If the docking arm's head overruns its range, a lug on it meets a fixed block at either end. The 19.6 t module that moves with it then holds 3.85 J, and the drive may still push with up to 500 N m. Something between the two must yield at more than 1,000 N m, so that it isn't crushed by the drive, and stop the head before the joint sees 1,400 N m.

The force acts 112 mm from the axis. The block's end has a hole 5 mm across and 5.5 deep. The lug has to be met 12 mm in front of that end. Lug and block overlap over a height of 9 mm and a radial width of 12 mm.

The part is used once and must then be easy to replace. Two are fitted in each arm, and we build one arm a year.

Between 1,000 and 1,400 N m on a 112 mm lever, the part has to yield at 8.9 to 12.5 kN. A spring would throw the module back, so I use a plug that crushes and keeps the energy.

Soft aluminium, 3003-H14, flows at roughly 145 to 180 MPa. A head 9 mm across has 63.6 mm² and gives 9.2 to 11.5 kN, which is 1,030 to 1,290 N m. It also just fills the 9 mm height of the lug.

The head is 12 mm long, as the meeting point asks. At 1.3 times its diameter it squashes and doesn't buckle. The drive's 500 N m push on the plug with 4.5 kN, which leaves 4.7 kN to slow the module. The stop takes 3.85 J / 4.7 kN = 0.8 mm, a small part of that length.

A shank of 5.04 mm is pressed into the 5 mm hole. It is 4.5 long, so the head's shoulder seats before the shank meets the bottom. The plug is turned from rod and parted off.

CAD program (build123d, mm):

```python
"""Head buffer."""

from math import hypot
from build123d import *

LEAD_IN = 0.5
BUFFER_HOLE, BUFFER_PRESS = (5, 5.5), 0.04  # for the shank of a stop's crush plug
HEAD_BUFFER = (9, 12)


def outline(points, plane=Plane.XY, radius=0):
    """A polygon; a point's third number rounds that corner, and radius the others."""
    corners = [p[:2] for p in points]
    if sum(a[0] * b[1] - a[1] * b[0] for a, b in zip(corners, corners[1:] + corners[:1])) < 0:
        corners.reverse()
    with BuildSketch(plane) as sketch:
        Polygon(*corners, align=None)
        for x, y, r in ((*p, radius)[:3] for p in points):
            if r:
                fillet(sketch.vertices().sort_by_distance((x, y, 0))[0], r)
    return sketch.sketch


def broken(points):
    """The corners of a turned section (r, z); a point's third number chamfers that corner."""
    corners = []
    for before, (r, z, *size), after in zip(points[-1:] + points[:-1], points, points[1:] + points[:1]):
        for other in (before, after) if size else ():
            share = size[0] / hypot(other[0] - r, other[1] - z)
            corners.append((r + (other[0] - r) * share, z + (other[1] - z) * share))
        if not size:
            corners.append((r, z))
    return corners


def section(points):
    return outline(broken(points), Plane.XZ)


def buffer(diameter, length):
    """A plug of soft aluminium, which an overrun crushes at 145 to 180 MPa; it is renewed after one."""
    shank, depth = (BUFFER_HOLE[0] + BUFFER_PRESS) / 2, BUFFER_HOLE[1] - 1
    with BuildPart() as plug:
        revolve(section([(0, -depth), (shank, -depth, LEAD_IN), (shank, 0), (diameter / 2, 0), (diameter / 2, length), (0, length)]), Axis.Z)
    return plug.part


result = buffer(*HEAD_BUFFER)
```
